The fork frame of a stacker shifts 60 mm to each side while it leans against a fixed rail, and two of these parts, 180 mm either side of the middle, keep steel off steel. The gap to fill is 8 mm; the rail's face is 70 mm high, with two M6 threads 70 mm apart at mid-height for each part, and the frame's flat back covers it only from 20.5 mm above its lower edge upward. With a shifted rated load one of them takes about 22 kN, dry and indoors. Four hundred a year are needed, and they wear, so they must change easily.

A dry slide against painted steel wants a plastic that runs without grease, so I take acetal, milled from 8 mm sheet: outline, holes and counterbores in one clamping.

The pad is 110 x 56 mm. Only its upper 42.5 mm meets the frame's flat, so less the screw recesses about 4,450 mm² carry the load. At 22 kN that is 5 MPa, which acetal bears at this slow speed.

Acetal creeps under a screw head, and the screws would work loose. Each 9 mm hole therefore takes a steel sleeve 3.5 mm long that the screw clamps, while the plastic under the head is only 3.3 mm thick and stays free. The 12 mm counterbores are 4.7 mm deep. A low M6 button head on its sleeve ends 1.2 mm below the surface, and that is the wear I can use before steel touches.

The part in CadQuery (millimetres):

```python
"""Slide pad."""

import cadquery as cq

SIDES = (-1, 1)
PAD_T = 8
PAD_SEAT = 3.3
PAD_SCREWS = [(s * 35, 0) for s in SIDES]

result = (
    cq.Workplane("XY")
    .rect(110, 56)
    .extrude(PAD_T)
    .edges("|Z")
    .fillet(5)
    .faces(">Z")
    .workplane(origin=(0, 0, PAD_T))
    .pushPoints(PAD_SCREWS)
    .cboreHole(9, 12, PAD_T - PAD_SEAT)  # the screw clamps a steel sleeve, not the acetal
)
```
